The main hydraulic cylinders of a folding boom are hinged between pairs of steel lugs. One pin design serves all four hinges.

Needs:
1. It joins two lugs, each 12 mm thick and 44 mm apart, to a cylinder eye 43 mm wide. All holes are 30 mm.
2. Worst load: 100 kN, from an 80 mm cylinder at 200 bar.
3. It must neither turn nor creep out. A keeper plate to DIN 15058, 6 mm thick, lies on one lug's outer face with its edge 10 mm from the pin's axis.
4. A fitter removes it on site with hand tools, from one side.
5. Outdoor use, slow swinging, 40 pieces a year.

Bending decides the material. Each lug takes 50 kN, 17 mm from where half of the eye's load acts: 867 N m, or 330 MPa in a 30 mm pin. Structural steel would be close to its yield. 42CrMo4, quenched and tempered, yields at about 750 MPa. Shear is only 71 MPa.

The pin is turned from bar to 29.95 mm and is 86 mm long. It stands 4 mm past the far lug and 14 mm past the near one. In the longer end a slot is milled across one side, 6.2 mm wide and 5.6 mm deep. The keeper sits in it with 0.2 mm of play along the pin and 0.6 mm below its edge, so one plate stops both turning and creeping.

The slot lies outside the lugs, where the pin carries no bending. Its root is rounded by 0.5 mm, and 1.5 mm chamfers lead the pin through the three holes.

The model, in build123d:

```python
"""Lug pin."""

import functools
from build123d import *

PLATE = 10  # steel plate of chassis, forks and ribs
FORK_SPAN = 324  # over the cheeks of shoulder and knee
BIG_PIN, PIN, PIN_PLAY, PIN_HEAD, PIN_TAIL = 50, 30, 0.05, 14, 4
KEEPER_T = 6
KEEPER_BITE = 5
LUG_GAP = 44
LUG_T = 12
INNER = 120
EAR_X = 110
HEAD_CHEEK_T = 8
ROLL_SPAN = 95
HEAD_SPAN, LUG_SPAN = INNER + 2 * HEAD_CHEEK_T, LUG_GAP + 2 * LUG_T


def turned(profile, at=(0, 0, 0), along=(0, 0, 1), mode=Mode.ADD):
    """The closed profile (radius, length) revolved about the line through at."""
    plane = Plane(at, z_dir=along)
    face = Face(Wire.make_polygon([plane.from_local_coords((r, 0, z)) for r, z in profile]))
    add(Solid.revolve(face, 360, Axis(plane.origin, plane.z_dir)), mode=mode)


def room(x0, x1, y0, y1, z0, z1):
    return Solid.make_box(x1 - x0, y1 - y0, z1 - z0, Plane((x0, y0, z0)))


def sleeve(d, bore, length, edge=0.5):
    """The profile of a round piece with chamfered ends; bore 0 if it is solid."""
    outside = [(d / 2 - edge, 0), (d / 2, edge), (d / 2, length - edge), (d / 2 - edge, length)]
    return outside + ([(bore / 2 + edge, length), (bore / 2, length - edge), (bore / 2, edge), (bore / 2 + edge, 0)] if bore else [(0, length), (0, 0)])


PINS = {"Boom pin": (BIG_PIN, FORK_SPAN), "Elbow pin": (BIG_PIN, 2 * (EAR_X + PLATE)), "Head pin": (PIN, HEAD_SPAN), "Roll pin": (PIN, ROLL_SPAN), "Lug pin": (PIN, LUG_SPAN)}
KEEPER_SLOT, KEEPER_ROOT, KEEPER_PLAY = KEEPER_T + 0.2, 0.5, 0.6


def pin_profile(name):
    d, span = PINS[name]
    return sleeve(d - PIN_PLAY, 0, PIN_TAIL + span + PIN_HEAD, 1.5)


def pin(name):
    d, span = PINS[name]
    turned(pin_profile(name))
    groove = room(-d, d, -d, KEEPER_BITE + KEEPER_PLAY - d / 2, PIN_TAIL + span, PIN_TAIL + span + KEEPER_SLOT)
    add(groove.fillet(KEEPER_ROOT, groove.edges().filter_by(Axis.X)), mode=Mode.SUBTRACT)


@functools.cache
def make_lug_pin():
    with BuildPart() as part:
        pin("Lug pin")
    return part.part


result = make_lug_pin()
```
